A servo motor turns a robot's swivel through one pair of spur gears and a reducer. Design the gear on the motor. All positions are from the motor's face.

- Motor shaft: 35 mm, ending at 79 mm, with a shoulder 43 mm across at 6 mm, a 10 x 8 mm key and an M8 thread in its end.
- Mating gear: module 2.5, 90 teeth, 20° pressure angle, from 114 to 131 mm, on an axis 145 mm away.
- The gear enters with the motor through an 88 mm opening. The room ends at 136 mm.
- Torque: 25.5 N m, three times that at peaks, both ways, at about 2,800 rpm, in grease.
- Backlash: 0.1 mm in the mesh, half of it from this gear.
- Our works cannot grind tooth flanks.
- 400 a year.

An axis distance of 145 mm with 90 teeth leaves 26 teeth of module 2.5, 70 mm across the tips, which pass the 88 mm opening. The mating gear starts 35 mm beyond the shaft's end, so the pinion is a long sleeve with its teeth at the far end, from 111 to 131 mm.

The 35 mm bore runs from the shaft's shoulder to 80 mm, 1 mm past the shaft. A washer under the end screw therefore presses on the pinion and clamps it to the shoulder. Beyond lies a 44 mm recess for washer and screw. It is wider than the keyway reaches, so the broach runs out freely. The hub is 54 mm across, which leaves a 5 mm wall round the recess.

At 76.5 N m the teeth carry 76.5/0.0325 = 2,350 N. I turn and hob tempered 42CrMo4 and nitride it: without a quench the flanks need no grinding. The bore is ground last, from the pitch line.

The model, in CadQuery:

```python
"""J1 pinion."""

from math import acos, cos, degrees, hypot, pi, radians, sin, tan
import cadquery as cq

LEAD = 0.6  # lead-in chamfer
BACKLASH = 0.05  # off each tooth
J1_FACE = 258  # output face of the reducer; like J1_MOTOR_Z (the motor's face) and GEAR_ROOM_TOP, a height above the robot's floor
J1_MODULE, J1_TEETH = 2.5, 26
J1_MOTOR_Z = 400
GEAR_ROOM_TOP = 290
SHAFT, REACH, KEY = 35, 79, 10
MOTOR_COLLAR = 6  # from a motor's face to the shoulder of its shaft
END_GAP = 1
KEYS = {5: (5, 3), 6: (6, 3.5), 8: (5, 2.5), 10: (8, 5), 12: (6, 3.5)}  # DIN 6885, 8 and 12 of the low form: width: height, depth in the shaft


def polar(r, angle):
    return r * cos(radians(angle)), r * sin(radians(angle))


def outline(profile):
    """The corners of a half section (r, z); a third number chamfers that corner."""
    points = []
    for k, (r, z, *edge) in enumerate(profile):
        for other in (profile[k - 1], profile[(k + 1) % len(profile)]) if edge else ():
            step = edge[0] / hypot(other[0] - r, other[1] - z)
            points.append((r + (other[0] - r) * step, z + (other[1] - z) * step))
        points += [] if edge else [(r, z)]
    return points


def turned(profile):
    """A body of revolution about z."""
    return cq.Workplane("XZ").polyline(outline(profile)).close().revolve(360, (0, 0, 0), (0, 1, 0))


def involute(module, teeth, r):
    """Half the angle of a 20 degree tooth at radius r, in degrees."""
    base = module * teeth / 2 * cos(radians(20))
    roll = acos(min(base / r, 1))
    return degrees((pi / 2 - BACKLASH / module) / teeth + tan(radians(20)) - radians(20) - tan(roll) + roll)


def cut_teeth(body, module, teeth, start, end):
    """Cuts the gaps of a spur gear that has a tooth on +x."""
    pitch = module * teeth / 2
    root, tip = pitch - 1.25 * module, pitch + 1.1 * module
    foot = max(pitch * cos(radians(20)), root + 0.3 * module)
    flank = [polar(r, 180 / teeth - involute(module, teeth, r)) for r in (foot, pitch, tip)]
    corner = polar(root, 0.75 * (180 / teeth - involute(module, teeth, foot)))
    other_flank = [(x, -y) for x, y in flank]
    cutter = (
        cq.Workplane("XY", origin=(0, 0, start))
        .moveTo(corner[0], -corner[1])
        .lineTo(*corner)
        .lineTo(*flank[0])
        .threePointArc(flank[1], flank[2])
        .lineTo(tip + 1, 0)
        .lineTo(*other_flank[2])
        .threePointArc(other_flank[1], other_flank[0])
        .close()
        .extrude(end - start)
    )
    for k in range(teeth):
        body = body.cut(cutter.rotate((0, 0, 0), (0, 0, 1), (k + 0.5) * 360 / teeth))
    return body


def keyway_reach(d, width):
    return d / 2 - KEYS[width][1] + KEYS[width][0] + 0.2


def cut_keyway(body, d, width, start, end):
    key = cq.Workplane("XY", origin=(0, 0, start)).box(keyway_reach(d, width), width, end - start, centered=(False, True, False))
    return body.cut(key)


def tip_radius(module, teeth):
    return module * (teeth + 2) / 2


def pinion(module, teeth, face, hub_r, recess_r):
    """A keyed sleeve that slides on the motor's shaft, toothed at its far end; the end screw clamps it against the shaft's shoulder."""
    r, tip, seat = SHAFT / 2, tip_radius(module, teeth), REACH + END_GAP
    blank = [(r, MOTOR_COLLAR, LEAD), (hub_r, MOTOR_COLLAR, LEAD), (hub_r, face[0]), (tip, face[0], LEAD), (tip, face[1], LEAD), (recess_r, face[1], LEAD), (recess_r, seat), (r, seat)]
    wheel = cut_teeth(turned(blank), module, teeth, *face)
    return cut_keyway(wheel, SHAFT, KEY, MOTOR_COLLAR, seat)


result = pinion(J1_MODULE, J1_TEETH, (J1_MOTOR_Z - GEAR_ROOM_TOP + 1, J1_MOTOR_Z - J1_FACE - 11), 27, 22)
```
